A hand-pulled locking pin on gym equipment sits in a welded steel barrel. We need the piece that closes the barrel, backs up the spring and stops the pin's stroke.

- Barrel: 20 mm outside, mouth tapped M16 × 1.5 for 13 mm.
- The pin's 8 mm stem passes out through your part to a knob, whose underside is 5.5 mm above the mouth. The barrel's far end guides the pin; your part mustn't.
- When pulled, the pin's 14.1 mm collar must stop 10 mm below the mouth.
- Spring: 11 mm outside, 0.9 mm wire, about 8 mm long when solid, round the stem between collar and gland. It must not go solid.
- Pin, spring, gland and knob are assembled on the bench and screwed in as one unit.
- Visible, handled, damp rooms; 1,000 a year.

One turned piece can be plug, spring seat and stop. Hexagon bar, 19 mm across flats, gives the spanner its grip without milling. Free-cutting steel 11SMnPb30 suits the threading, and chrome over a tumbled surface suits a part that is seen and handled.

The threaded shank reaches 10 mm into the barrel, so its end face is the stop for the collar. A 2.5 mm relief under the head lets the hexagon seat on the mouth. The head is 5 mm high, 0.5 mm short of the knob.

From the inner end, a pocket 11.5 mm across and 12 mm deep swallows the spring. With the collar hard against the gland the spring still has 12 mm, against 8 when solid. The pocket leaves a 3 mm floor under the head's face. The stem's hole is 9.5 mm, 0.75 clear all round, so the barrel alone guides the pin.

CAD program (CadQuery, mm):

```python
"""Pin gland."""

import math

import cadquery as cq

GLAND_THREAD = (16, 1.5)
GLAND_IN = 10
GLAND_RELIEF = 2.5
GLAND_HEAD = 5
GLAND_AF = 19
GLAND_BORE = 9.5
SPRING_D = 11
SPRING_POCKET = 12

d, bore, pocket = GLAND_THREAD[0], GLAND_BORE, SPRING_D + 0.5

head = cq.Workplane("XY").polygon(6, GLAND_AF / math.cos(math.pi / 6)).extrude(GLAND_HEAD)
relief = cq.Workplane("XY").circle(d / 2 - 1).extrude(-GLAND_RELIEF)
thread = (
    cq.Workplane("XY", origin=(0, 0, -GLAND_IN))
    .circle(d / 2)
    .extrude(GLAND_IN - GLAND_RELIEF)
    .faces("<Z")
    .chamfer(1)
)

result = (
    head.union(relief)
    .union(thread)
    .faces("<Z")
    .workplane(origin=(0, 0, -GLAND_IN))
    .cboreHole(bore, pocket, SPRING_POCKET)
)
```
